Needed: the rear cover of a robot arm's joint, opened often in class. Three per arm, 180 a year, without a mould.

Datum: the point where the housing's rear edge plane crosses the joint's axis. That plane rises at 22° toward 0°.
- Housing: 118 mm outside, 110.4 mm bore.
- A foam gasket, 2 mm thick, lies on the edge and should be squeezed by about a third.
- Three standoffs with M3 threads end 8.6 mm above the datum, on a 46 mm radius at 60°, 180° and 300°.
- Washers under the screw heads are 6 mm across and seal the holes.
- Inside, cables arch to 10 mm above the datum near the axis. A round circuit board, 104 mm across, lies about 20 mm below it.
- IP54; knocks against furniture.

A slanted seam and a domed top would make an awkward turned or milled part. Printed in PA12 the shape costs nothing extra, and the nylon takes knocks. The wall is 2.5 mm.

The seam's high side stands 24 mm above the datum, so the crown must pass over that: it lies 26.5 mm up on the axis, and tilts by only 5°. The cap becomes a wedge, with ample room over the cables.

The screws pull bosses down on the three standoffs, and not on the foam. That stops the cap with 1.35 mm left for the gasket, however hard a trainee tightens it. Wells of 6.6 mm lead down to the seats, which take the sealing washers.

A lip goes about 2.3 mm into the housing's bore, has 0.3 mm play all round, and centres the cap. On the low side it comes down beside the circuit board, so its inner radius is 52.6 mm, to pass 0.6 mm clear of it.

The planes of the lip's two circles are raised along the joint's axis, which keeps both circles on it. Raised square to the slanted seam, they would slip toward the low side, the outside by 0.19 mm and the inside by 0.49 mm. That would leave only 0.11 mm of play there, which a print of this size can use up, and 0.49 mm on the high side.

CAD program (CadQuery, mm):

```python
"""Large cap. The origin lies on the joint's axis, 39 mm below the brief's datum; z points to the crown, and x toward 0°."""

import math
import cadquery as cq

CLEARANCE = {3: 3.4}


def polar(r, angle):
    return (r * math.cos(math.radians(angle)), r * math.sin(math.radians(angle)))


SEAM_SLANT, CROWN_SLANT = 22, 5  # the cap is a wedge, deepest at 180°
GASKET_FITTED = 1.35
CAP_WALL = 2.5
WALL_BACK = 2.5
POST_LOW, POST_MIDDLE, POST_ANGLES = 15, 12, (60, 180, 300)
BOARD_Z, BOARD_T = WALL_BACK + POST_LOW, 1.6
BOARD_TOP = BOARD_Z + BOARD_T
CABLE_PLATE_Z, CABLE_PLATE_T = BOARD_TOP + POST_MIDDLE, 1.5
CAP_BOSS, CAP_FLOOR = 9, 3.4

r, seam_z, crown = 59, 39, 65.5
gear_d, board_d = 110, 104
post_r, post_top = 46, 15
bore_d = gear_d + 0.4
boss_z = CABLE_PLATE_Z + CABLE_PLATE_T + post_top


def slanted_circle(r, z, slant):
    """Where a plane through height z, rising toward +x, cuts a cylinder of radius r."""
    s, c = math.sin(math.radians(slant)), math.cos(math.radians(slant))
    return cq.Wire.makeEllipse(r / c, r, cq.Vector(0, 0, z), cq.Vector(-s, 0, c), cq.Vector(c, 0, s))


CAP_ROWS = ((0, 0), (0.25, 0.1), (0.5, 0.5), (0.72, 1.5), (0.88, 3.3), (0.97, 5.8), (1, 8))  # share of the height, and how far the side has drawn in


def cap_body(wall=0):
    low, high = seam_z + GASKET_FITTED / math.cos(math.radians(SEAM_SLANT)) + wall / 2, crown - wall
    rows = [
        slanted_circle(r - wall - inset, low + (high - low) * t, SEAM_SLANT + (CROWN_SLANT - SEAM_SLANT) * t)
        for t, inset in CAP_ROWS
    ]
    return cq.Workplane(obj=cq.Solid.makeLoft(rows))


def slanted_disc(r, z, depth):
    return cq.Workplane(obj=cq.Solid.extrudeLinear(slanted_circle(r, z, SEAM_SLANT), [], cq.Vector(0, 0, -depth)))


def post_rods(d, z, length):
    return (
        cq.Workplane("XY", origin=(0, 0, z))
        .pushPoints([polar(post_r, a) for a in POST_ANGLES])
        .circle(d / 2)
        .extrude(length)
    )


rim, lip_in, lip_out = GASKET_FITTED / math.cos(math.radians(SEAM_SLANT)), board_d / 2 + 0.6, bore_d / 2 - 0.3  # rim: its height over the seam, along the axis
outer = cap_body()
room = cap_body(CAP_WALL).cut(post_rods(CAP_BOSS, boss_z, crown))  # screw bosses

result = (
    outer.cut(room)
    # the lip that centres the cap in the housing; raised along the axis, it stays on it
    .union(slanted_disc(lip_out, seam_z + rim + 0.54, 4.3))
    .cut(slanted_disc(lip_in, seam_z + rim + 1.4, 6.5))
    .union(post_rods(CAP_BOSS, boss_z, 2 * CAP_FLOOR))
    .cut(post_rods(CLEARANCE[3], boss_z, CAP_FLOOR))
    .cut(post_rods(6.6, boss_z + CAP_FLOOR, crown))
)
```
